Two plastic gears in a micro servo spin on one fixed pin, and this is that pin. All heights are in mm from the floor of its lower seat.

The lower seat is blind, in glass-filled nylon, and grips a 1.0 mm pin up to 2.35. The upper seat is also blind, takes 1.0 mm without play, bears from 11.65 and ends at 12.65. The gears fill the space between, with 1.03 mm bores, and turn at up to 3,600 rpm in grease. At a hard stall the upper gear pushes sideways with 42 N at height 9.25. The pin is pressed in from above, and the cover with the upper seat is then lowered over it by hand. Air may be damp. 100,000 a year.

Bending decides the material. Over the 9.3 mm between its seats, 42 N gives 42 × 6.9 × 2.4 / 9.3 = 75 N·mm, or about 760 MPa in a 1 mm round. Soft stainless wire would take a set. Hardened 420 yields at roughly 1,400 MPa and resists rust in damp air.

The wire is cut and pointed at both ends in one blow, hardened, then ground between wheels without centres. Grinding gives the true, smooth surface that a plastic bore needs at 3,600 rpm. There is no head or groove, as the two blind seats trap the pin.

It is 12.5 mm long, which leaves 0.15 mm under the upper seat's end, so the cover closes on its seam and not on the pin. Chamfers of 0.1 mm at both ends lead it into the seats, and it can be fed either way up.

The part in OpenSCAD (millimetres):

```openscad
// Idler pin.

$fn = 96;

PIN_D = 1.0;
PIN_LENGTH = 12.5;
PIN_CHAMFER = 0.1;

module pin() {
    r = PIN_D / 2;
    rotate_extrude()
        polygon([
            [0, 0],
            [r - PIN_CHAMFER, 0],
            [r, PIN_CHAMFER],
            [r, PIN_LENGTH - PIN_CHAMFER],
            [r - PIN_CHAMFER, PIN_LENGTH],
            [0, PIN_LENGTH]
        ]);
}

pin();
```
